- Parts two coils of different phases that share a stator slot, and closes the slot's mouth against the wires. It goes in endways once the coils are wound.
- Coils: they leave a lane 1.9 mm wide along the slot's centre line and reach out to 35.8 mm from the motor's axis. The slot's lined floor is at 36.4 mm.
- Slot liner: 51 mm long, through the 45 mm core and the 3 mm insulator on each of its ends. Its two lips lie under the tooth shoes, 0.25 mm thick, with an opening of 2.6 mm between them. Another 0.25 mm is free between lips and coils.
- Mains voltage: at least 3 mm of surface path from any wire to the core at the mouth.
- Temperature up to 130 °C; varnish fixes everything afterwards.
- Yearly need: 2,700, nine to a motor.

A flat strip in the lane would part the coils but leave the mouth open. I fold the paper into a hairpin instead: two legs along the lane, joined at the outer end, with a foot turned out from each leg at the inner end.

The feet slide into the 0.25 mm between lips and coils, which sets the paper's thickness. Each laps its lip by 3 mm, so a wire's surface path to the steel is as long as asked. The space between the legs opens to the motor's bore, but the bend closes it off from the coils.

Across the legs the hairpin measures 1.5 mm. In the 1.9 mm lane that leaves 0.2 mm a side for pushing it in. The bend lies 36 mm from the axis, past the coils' last wires and short of the slot's floor. Its 51 mm length matches the liner.

Aramid paper, folded hot over a blade, bears the 130 °C.

CAD program (build123d, mm):

```python
"""Phase separator. A hairpin of paper, pushed into the lane between the coils after winding: it parts the two coils, and its feet lap the liner's lips and shut the slot's mouth."""

from math import cos, radians, sin
from build123d import *

STACK_L = 45
SLOTS = 9
TOOTH_W = 6
TOOTH_SPAN = (22.5, 34.5)
LINER_T = 0.25
LINER_LIP = 3.8
INSULATOR_T = 3
SEPARATOR_W, SEPARATOR_R, SEPARATOR_LAP = 1.5, 36, 3  # 3 of creepage from wire to core: along its lap on the liner's lips, and over the end insulators


def outline(plane, *points):
    """A polygon; a third number rounds that corner."""
    with BuildSketch(plane) as sketch:
        Polygon(*[p[:2] for p in points], align=None)
        for u, v, r in (p for p in points if len(p) > 2):
            fillet(sketch.vertices().sort_by_distance((u, v, 0))[0], r)
    return sketch.sketch


half, toe = 180 / SLOTS, TOOTH_W / 2 + LINER_LIP - SEPARATOR_LAP

def face(inset):
    u, y = TOOTH_SPAN[0] + 2 * LINER_T - inset, SEPARATOR_W / 2 - inset
    side = [tuple(Vector(u, -toe).rotate(Axis.Z, half))[:2], ((u - y * sin(radians(half))) / cos(radians(half)), y, LINER_T + inset), (SEPARATOR_R - inset, y, 2 * LINER_T - inset)]
    return [(x, -y, *r) for x, y, *r in side] + side[::-1]

with BuildPart() as separator:
    extrude(outline(Plane.XY, *face(0), *face(LINER_T)[::-1]), STACK_L + 2 * INSULATOR_T)

result = separator.part
```
